A parked cleaning robot is locked against wind by a sliding bolt at each end. This part guides that bolt. Distances run inward from the end plate's inner face.

- The bolt is 10 mm in diameter and 84 long, with a 4 mm cone at its tip. The tip moves from 98 to 128.
- It enters a notch in a rail whose near face can be as close as 104. Wind pushes it sideways there with 320 N, centred at up to 119.
- The bolt's actuator has an M12 x 1.5 nose, which passes the 6 mm plate and stands 8 mm inside it.
- The plate has a 12.5 mm hole on the axis and four 5.5 mm holes, square on a 27 mm circle.
- A hook's edge stands 21 mm from the axis.
- Blown sand must stay out; a 10 x 14 x 3 wiper is available.
- 1,000 a year.

Sideways load far from the plate calls for a stiff tube on a flange, turned from 6061 bar. The stem is 18 mm thick with a 10.1 mm bore. At its root, 320 N x 104 mm / 516 mm³ gives 65 MPa, about a quarter of yield.

It ends at 91. The drawn-in bolt has its full diameter from 94 back to 14.5, so the wiper, seated in the mouth, always has a round surface under its lip. With the bolt thrown, 44 mm of it is still guided.

The 38 mm flange clears the hook by 2 mm. It is 12 thick, which gives four M5 screws 10 mm of thread and the actuator's nose its full 8. Stem, bore and wiper seat are cut in one chucking, so they share an axis. The flange's face and the M12 thread follow in a collet. The barrel is anodised.

The part in build123d (millimetres):

```python
"""Latch barrel. The end plate's inner face is z = 0, and inward is -z."""

import math
from build123d import *

LATCH_TIP = -98
LATCH_CONE = 4
BARREL_D, BARREL_BORE, BARREL_FLANGE, BARREL_FLANGE_T, BARREL_PCD, BARREL_TAP = 18, 10.1, 38, 12, 27, 13
BARREL_END = LATCH_TIP + LATCH_CONE + 3  # the wiper's lip stays on the full diameter of the drawn-in bolt
WIPER_D, WIPER_W = 14, 3
BARREL_HOLES = [(x * BARREL_PCD / math.sqrt(8), y * BARREL_PCD / math.sqrt(8)) for x in (-1, 1) for y in (-1, 1)]


def turned(*points):
    """A solid of revolution about z through the points (radius, z)."""
    with BuildPart() as solid:
        with BuildSketch(Plane.XZ):
            Polygon(*points, align=None)
        revolve(axis=Axis.Z)
    return solid.part


bore, stem, flange, seat = BARREL_BORE / 2, BARREL_D / 2, BARREL_FLANGE / 2, WIPER_D / 2
with BuildPart() as barrel:
    add(turned((seat + 0.3, BARREL_END), (stem - 0.5, BARREL_END), (stem, BARREL_END + 0.5), (stem, -BARREL_FLANGE_T - 3), (stem + 1, -BARREL_FLANGE_T),
               (flange, -BARREL_FLANGE_T), (flange, 0), (bore, 0), (bore, BARREL_END + WIPER_W), (seat, BARREL_END + WIPER_W), (seat, BARREL_END + 0.5)))
    Hole(6, BARREL_TAP)
    with Locations(*BARREL_HOLES):
        Hole(2.5)

result = barrel.part
```
